Each push button on the server's front has a lit centre. Design the clear piece that brings the light out and works the switch.

Measure along the button's axis from the back of the front panel, positive toward the user. The panel's face is at +2 mm. The black button is 8.2 mm across and its back lies at -0.9 mm.

Behind it is a switch with a clear, lit stem, 1 mm square. Left free, the stem's end stands at -2.6 mm. The stem slides into a 1.1 mm square hole in the switch housing, whose face is at -3.4 mm. The switch needs 3.5 N and closes after 0.5 mm. It stands on a circuit board whose top lies 1.1 mm below the button's axis and whose front edge is at -3 mm. The button has 0.2 mm of play all round in the panel's hole.

The piece must keep the button forward without rattle, and a hard thumb must end on the housing, not on the stem. The user should see a lit spot at least 2.5 mm across. Two per blade make 20,000 a year.

Light and thrust take the same path, so one solid turned shape serves both. It is 4.4 mm long and moulded in clear, flame-retardant polycarbonate. The button is then moulded round it, which needs no glue or snap in so small a space.

The window is 3 mm across and ends at +1.7 mm, 0.3 mm behind the panel's face, where fingers and cloths scratch it less.

Behind the button a 4 mm collar, 0.6 mm thick, takes the thumb's push from the button's back. It also gives the mould a parting edge and a place for the gate.

The plunger is 2 mm across and ends at -2.7 mm. That holds the stem 0.1 mm in, so the switch's own spring keeps the button forward. After 0.7 mm the plunger meets the housing. It is wider than the square hole's 1.56 mm diagonal, so it cannot follow the stem in.

On a board with a straight front edge, the plunger could catch. Fully pressed, it reaches 0.4 mm over the board with only 0.1 mm beneath it, and the button's play is 0.2 mm. It would strike the edge after 0.3 mm, and the switch closes only at 0.4 mm. A plunger of 1.6 mm would clear the board by 0.1 mm if it stayed level, but it would meet the housing with only 0.8 mm² instead of 1.9, and a thumb high on the button could still tip it onto the edge.

The board's designer is therefore asked for a notch in the front edge under each plunger, 4 mm wide, 0.6 mm deep from the edge and through the board's full thickness. It ends at -3.6 mm, 0.2 mm behind the pressed plunger, and leaves 0.8 mm on either side after the button's play. The buttons depend on these notches. The model shows only the clear piece.

The model, in CadQuery:

```python
"""Lens."""

import cadquery as cq

PANEL_T = 2
LENS_D = 3
PLUNGER = 2.7


def turned(*profile):
    """Solid of revolution about z from (radius, z) points."""
    return cq.Workplane("XZ").polyline(profile).close().revolve(360, (0, 0, 0), (0, 1, 0))


r = LENS_D / 2

result = turned((0, -PLUNGER), (1, -PLUNGER), (1, -1.5), (2, -1.5), (2, -0.9), (r, -0.9), (r, PANEL_T - 0.3), (0, PANEL_T - 0.3))
```
